We need a tyre for the wheels of an indoor robot car, 8,000 a year. The same tyre goes on driven and steered wheels, left and right.

The rolling diameter is 66 mm, because it sets the axle height. Taking the wheel's middle plane as datum, the rim has a groove on each side, 48 mm in diameter, from 9.0 to 11.5 mm out. The shoulders beside the grooves are 51 mm in diameter, and the rim ends 13 mm out. The tyre will be glued into the grooves. A foam ring 15 mm wide sits on the rim inside the tyre and will be cut to fill it, so no air pressure is needed. Keep the width within 30 mm.

Each wheel carries about 4 N, and 41 N in a rough landing. It has to grip smooth, slightly dusty floors in both directions of travel and sideways in bends.

Grip and stretch decide the material: natural rubber, pressed and cured in a mould round a loose core. The core is 60.8 mm across and has to leave through a 48 mm opening, so the beads stretch by about 27%, which this rubber bears.

Each bead is 2.4 mm wide and sits in the 2.5 mm groove for gluing. The tyre is 26 mm wide, flush with the rim's edges. Walls and crown are 2.6 mm thick and the foam ring supports the crown from inside. The tread is 0.9 mm deep, which leaves 1.7 mm of rubber under the grooves.

The tread repeats 24 times, about 8.6 mm a pitch. Stepped blocks in the middle give edges both along and across the direction of travel, and forked blocks cover the rounded shoulders. Grooves are 1.0 mm wide and the fine slits 0.7 mm. The pattern on one side repeats on the other turned by half a turn, so the tyre has no wrong way round.

The part in CadQuery (millimetres):

```python
"""Tyre."""

import math
import cadquery as cq

TYRE_D = 66
TYRE_W = 26
TYRE_WALL = 2.6
TYRE_SHOULDER = 4
TREAD_DEPTH = 0.9
TREAD_PITCHES = 24
TREAD_GROOVE = 1.0
TREAD_SIPE = 0.7
TREAD_STEP = 2.8  # the middle blocks step sideways here
TREAD_BAND = 6.6  # and end here, where the shoulder blocks begin
RIM_D = 51
RIM_SEAT_D = 48
RIM_LIP = 1.5
BEAD_W = 2.5


def rounded_polygon(corners):
    """A polygon from (x, y, corner radius)."""
    points = [c[:2] for c in corners]
    sketch = cq.Sketch().polygon([*points, points[0]])
    for x, y, r in corners:
        if r:
            sketch = sketch.reset().vertices(cq.selectors.NearestToPointSelector((x, y, 0))).fillet(r)
    return sketch.reset()


def both_sides(half):
    """The corners of one side, followed by their mirror images."""
    return [*half, *[(x, -y, r) for x, y, r in reversed(half) if y]]


def tyre_body(depth=0):
    """The tyre's section revolved, with its running face and shoulders `depth` under the tread."""
    r, half, seat, top = TYRE_D / 2, TYRE_W / 2, RIM_SEAT_D / 2, RIM_D / 2
    lip, wall = half - RIM_LIP, r - TYRE_SHOULDER
    run_out = [(wall - depth / 3, half - depth, 0), (wall - depth, half, 0)] if depth else []
    side = [(r - depth, half - depth, TYRE_SHOULDER - depth), *run_out, (top + 0.2, half, 0.5), (top + 0.2, lip + 0.2, 0), (top, lip + 0.2, 0), (seat, lip, 0),
            (seat, lip - BEAD_W + 0.1, 0), (top + 0.2, lip - BEAD_W + 0.1, 0), (top + 1.7, half - TYRE_WALL, 0), (r - TYRE_WALL, half - TYRE_WALL, 2)]
    section = rounded_polygon(both_sides(side))
    return cq.Workplane("XZ").placeSketch(section).revolve(360, (0, 0, 0), (0, 1, 0))


def tread_blocks():
    """One pitch of the tread as (around, across) corners: a stepped middle block, its sipe, and a forked block on each shoulder."""
    p, g, s = math.pi * TYRE_D / TREAD_PITCHES, TREAD_GROOVE / 2, TREAD_SIPE / 2
    step, band = TREAD_STEP, TREAD_BAND
    block = [(g - p, band - g), (g - p, step + g), (g - p / 2, step + g), (g - p / 2, g - step), (g, g - step), (g, g - band)]
    mid = (step + band) / 2
    sipe = [(-0.75 * p, mid - s), (-p / 4 - s, mid - s), (-p / 4 - s, -s), (p / 4 - s, -s), (p / 4 - s, -mid - s), (0.75 * p, -mid - s)]
    edge, fork = TYRE_W / 2 + 1, band + 2.2
    shoulder = [(g - p / 2, band + g), (p / 2 - g, band + g), (p / 2 - g, edge), (p / 6 + s, edge), (p / 6 + s, fork), (p / 6 - s, fork), (p / 6 - s, edge),
                (s - p / 6, edge), (s - p / 6, fork), (-p / 6 - s, fork), (-p / 6 - s, edge), (g - p / 2, edge)]
    opposite = lambda corners: [(-u, -v) for u, v in corners]
    return block + opposite(block), sipe + opposite(sipe), shoulder, opposite(shoulder)


def tread_prism(corners):
    """A block of the tread, extruded outwards through the running face."""
    r = TYRE_D / 2
    flat = [(r * math.sin(u / r), v) for u, v in corners]
    return (
        cq.Workplane("YZ", origin=(r - TYRE_SHOULDER - 2, 0, 0))
        .polyline(flat)
        .close()
        .extrude(TYRE_SHOULDER + 3)
    )


def make_tyre():
    block, sipe, *shoulders = tread_blocks()
    pitch = tread_prism(block).cut(tread_prism(sipe))
    for shoulder in shoulders:
        pitch = pitch.union(tread_prism(shoulder))
    tyre = tyre_body(TREAD_DEPTH)
    pitch = pitch.intersect(tyre_body()).cut(tyre)

    tread = cq.Workplane()
    for i in range(TREAD_PITCHES):
        tread = tread.add(pitch.rotate((0, 0, 0), (0, 0, 1), i * 360 / TREAD_PITCHES))
    return tyre.union(tread)


result = make_tyre()
```
